- Rear journal of a lever that swings 20° in an elbow drive, and carrier of the magnet for its angle sensor.
- Datum: the lever's flat rear face, on its axis.
- The lever offers, on a 14 mm radius, M4 threads at -9° and 83° and 3 mm dowels at 20° and -38°, which stand out 4 mm.
- Ball bearing 35 x 44 x 5, from 0.5 to 5.5 mm behind the datum. Up to 1.6 kN radially.
- Disc magnet 6 x 3 mm, on the axis. The sensor's circuit board lies 11.5 mm behind the datum, with its chip toward the magnet.
- Dry, open mechanism.
- Five a year.

The magnet has to run true to the bearing, so I turn the 35.01 mm seat and the magnet's pocket together. The seat is a light press fit in the inner ring. A shoulder 0.5 mm thick and 37.5 mm across sets the ring's distance from the lever and stays clear of the outer ring.

The magnet sits in a boss 10 mm across that ends 9 mm behind the lever. That leaves 2.5 mm to the board for the chip and its air gap. The pocket is 6.1 mm wide and 3 mm deep, so the magnet lies flush and is glued.

The dowels take the radial load and the screws only clamp. Both dowels stand on one side of the axis, 13.6 mm apart, so the load also twists the hub about them. In the worst direction one dowel takes 1.8 kN, which over 3 x 4 mm² presses the hub with 150 MPa. That suits 7075-T6, which yields at about 500 MPa and also keeps the part light. The screw holes are 4.5 mm and the dowel holes reamed, so the dowels alone decide the position. The disc stays solid between them.

The part in CadQuery (millimetres):

```python
"""Rear hub. The lever's rear face is at z = 0.5, and z points into the lever."""

import math
import cadquery as cq

CLEARANCE = {3: 3.4, 4: 4.5, 5: 5.5, 8: 9}
SEAT = 0.01


def polar(radius, angle, centre=(0, 0)):
    return (centre[0] + radius * math.cos(math.radians(angle)), centre[1] + radius * math.sin(math.radians(angle)))


PLAY = 0.5  # between layers that pass each other
LEAD_IN = 0.3
LEVER_REAR_BEARING = {"bore": 35, "outer": 44, "width": 5}  # 6707
SHOULDER = 1.25  # radial, on one ring only
HUB_CIRCLE = 14
MAGNET_FACE = -8.5
CORE_SCREW, RIM_SCREW = polar(HUB_CIRCLE, -9), polar(HUB_CIRCLE, 83)
REAR_DOWELS = [polar(HUB_CIRCLE, a) for a in (20, -38)]
MAGNET = (6, 3)


def rear_hub_profile():
    seat, end, pocket = (LEVER_REAR_BEARING["bore"] + SEAT) / 2, -LEVER_REAR_BEARING["width"], MAGNET[0] / 2 + 0.05
    outside = [(5, MAGNET_FACE), (5, end), (seat - LEAD_IN, end), (seat, end + LEAD_IN), (seat, 0), (seat + SHOULDER, 0), (seat + SHOULDER, PLAY)]
    inside = [(0, PLAY), (0, MAGNET_FACE + MAGNET[1]), (pocket, MAGNET_FACE + MAGNET[1]), (pocket, MAGNET_FACE)]
    return outside, inside


outside, inside = rear_hub_profile()
hub = (
    cq.Workplane("XZ")
    .polyline(outside + inside)
    .close()
    .revolve(360, (0, 0, 0), (0, 1, 0))
    .faces(">Z")
    .workplane(origin=(0, 0, PLAY))
    .pushPoints([CORE_SCREW, RIM_SCREW])
    .hole(CLEARANCE[4])
    .faces(">Z")
    .workplane(origin=(0, 0, PLAY))
    .pushPoints(REAR_DOWELS)
    .hole(3)
)

result = hub
```
